A hydraulic breaker has to hang on a robot's tool hitch. This is the base between the breaker's flange and the pieces that the hitch grips.

Datum: the breaker's axis, x away from the machine. The flange is 280 x 280 mm, with M12 threads 26 mm deep at x = −115, 0 and 115, y = ±124. On your other face stand pairs of steel pieces, mirrored about y = 0:
- hooks, x = −176 to −136, y = 94 to 114
- horns, x = −56 to 136, y = 94 to 106
- screw lugs, x = −36 to −21, y = 106 to 140

Prying with the chisel pulls the two hooks away from the breaker with 45 kN together, acting at x = −120. The breaker strikes all day. One per robot, 150 robots a year.

Six steel pieces have to stand on it for good, so it is a weldable S355 plate, laser-cut.

It measures 338 x 280 mm. Across, it matches the flange. Lengthwise it runs from x = −192 to 146, which is 16 mm past the hooks and 10 mm past the horns. That leaves room for the welds round the horns' ends, 0.7 × 12 = 8.4 mm in the leg, and for those behind the hooks, 0.7 × 20 = 14 mm. With only 10 mm behind the hooks too, their welds would run 4 mm over the edge.

The hooks' pull acts 16 mm from their feet. Each foot is 20 mm wide and bends some 60 mm of the plate's width, not half of it: 45,000 × 16 / (2 × 60 × 20² / 6) = 90 MPa in a 20 mm plate. The rear screws stand 20 mm further out than the hooks, so the pull also bends the plate across, over the 107 mm behind the window: 22,500 × 20 / (107 × 20² / 6) = 63 MPa. S355 of this thickness yields at 345 MPa, so a single pull would allow less. But the pull comes again and again, at the toes of the hooks' welds. Beside such welds a plate stands 71 MPa two million times, and so 90 MPa 2 × (71 / 90)³ = 1 million times: eight years of a full pull every minute, 8 hours a day and 250 days a year. A 16 mm plate would see 141 MPa and last two. I keep 20 mm for that, and because the plate must stay flat on the flange after all that welding, and stiff under screws that are hammered all day.

Six 13.5 mm holes take M12 x 45 screws, which reach 25 mm into the flange's threads. In the middle, where nothing stands, a 170 x 110 mm window with 30 mm corners saves 2.8 kg at the end of a long arm.

The model, in build123d:

```python
"""Adapter plate."""

import math
from build123d import *

ADAPTER_T = 20
BREAKER_BOLTS = [(x, y) for x in (-115, 0, 115) for y in (-124, 124)]
CUT = Mode.SUBTRACT


def polar(r, angle, about=(0, 0)):
    return about[0] + r * math.cos(math.radians(angle)), about[1] + r * math.sin(math.radians(angle))


def heading(a, b):
    return math.degrees(math.atan2(b[1] - a[1], b[0] - a[0]))


def belt(*circles):
    """The outline that runs anticlockwise round circles (x, y, r); a negative r is a hollow, none a corner."""
    circles = [(*c, 0)[:3] for c in circles]
    pairs = list(zip(circles, circles[1:] + circles[:1]))
    ways = [heading(a, b) + math.degrees(math.asin((a[2] - b[2]) / math.dist(a[:2], b[:2]))) - 90 for a, b in pairs]
    edges = []
    for k, (a, b) in enumerate(pairs):
        if a[2]:
            turn = (ways[k] - ways[k - 1]) % math.copysign(360, a[2])
            edges.append(Edge.make_three_point_arc(*(polar(a[2], ways[k - 1] + turn * f, a) for f in (0, 0.5, 1))))
        edges.append(Edge.make_line(polar(a[2], ways[k], a), polar(b[2], ways[k], b)))
    return Face(Wire(edges))


def outline(*corners):
    """A polygon whose corners (x, y, r) are rounded."""
    circles = []
    for before, here, after in zip(corners[-1:] + corners, corners, corners[1:] + corners[:1]):
        turn = (heading(here, after) - heading(before, here) + 180) % 360 - 180
        r = math.copysign((*here, 0)[2], turn)
        circles.append((*polar(r / math.cos(math.radians(turn / 2)), heading(before, here) + 90 + turn / 2, here), r))
    return belt(*circles)


def rect(x0, x1, y0, y1, r=0):
    return outline((x0, y0, r), (x1, y0, r), (x1, y1, r), (x0, y1, r))


def window(x, y, w, h, r=0):
    return rect(x - w / 2, x + w / 2, y - h / 2, y + h / 2, r)


def disc(d, at=(0, 0)):
    return Face(Wire.make_circle(d / 2, Plane((*at, 0))))


def slab(sketch, z0, z1, plane=Plane.XY, mode=Mode.ADD):
    """Extrudes one sketch or several from z0 to z1 above their plane."""
    faces = [plane.offset(z0).location * f for f in (sketch if isinstance(sketch, list) else [sketch])]
    extrude(faces, z1 - z0, dir=plane.z_dir, mode=mode)


def holes(d, places, z0=-30, z1=30, plane=Plane.XY):
    slab([disc(d, p) for p in places], z0, z1, plane, CUT)


with BuildPart() as part:
    slab(rect(-192, 146, -140, 140, 18), 0, ADAPTER_T)  # the rear edge leaves room for the hooks' 14 mm welds
    slab(window(0, 0, 170, 110, 30), 0, ADAPTER_T, mode=CUT)
    holes(13.5, BREAKER_BOLTS)

result = part.part
```
